After winding, each slot of a servo motor's stator still has an open mouth, and two coils of different phases face each other across a 2.6 mm lane; this part closes the one and fills the other. Radii are from the motor's axis: the 3 mm mouth is lined by film lips whose inner faces lie at 38.77 mm, where the lined slot is 7.8 mm wide, and the film at the slot's back lies at 54.23 mm. The core is 55 mm long with film standing out 2.5 mm at each end. It goes in from one end, works at about 115 °C under varnish, and 144,000 are used a year.

Two jobs in one slot suggest a T section: a head to shut the mouth and a stem to part the phases. It is moulded in flame-retardant PBT with 30 % glass, which keeps a thin stem stiff enough to push in lengthwise.

- The head is 7 mm wide and 0.9 mm thick. It laps each film lip by 2 mm and leaves 0.4 mm a side in the slot.
- The stem tapers from 2.2 to 1.8 mm, so it slides down the 2.6 mm lane without scraping enamel. The taper also frees it from the mould.
- The stem ends at a radius of 54.1 mm, 0.13 mm short of the film at the back, a gap that varnish can fill.
- At 60 mm it is as long as the film, and parts the phases beyond the steel too.

CAD program (CadQuery, mm):

```python
"""Slot wedge. Its head laps the liner's lips and shuts the slot; its stem fills the needle's lane and parts the two phases."""

import cadquery as cq

SHEET_T = 0.5
SHEETS = 110
CORE_L = SHEET_T * SHEETS
SLOT_FROM = 38.5
FILM_T, FILM_PLAY, FILM_PROUD = 0.25, 0.02, 2.5  # the slot liners stand out of the core by their creepage distance
WEDGE_W, WEDGE_T, WEDGE_STEM, WEDGE_TO = 7, 0.9, (2.2, 1.8), 54.1


def mirrored(half):
    """An outline from its right half."""
    return [*half, *[(-x, y) for x, y in half[::-1]]]


FILM_L, WEDGE_FROM = CORE_L + 2 * FILM_PROUD, SLOT_FROM + FILM_T + 2 * FILM_PLAY

neck = WEDGE_FROM + WEDGE_T
wedge = (
    cq.Workplane("XY")
    .polyline(mirrored([(WEDGE_W / 2, WEDGE_FROM), (WEDGE_W / 2, neck), (WEDGE_STEM[0] / 2, neck), (WEDGE_STEM[1] / 2, WEDGE_TO)]))
    .close()
    .extrude(FILM_L)
)

result = wedge
```
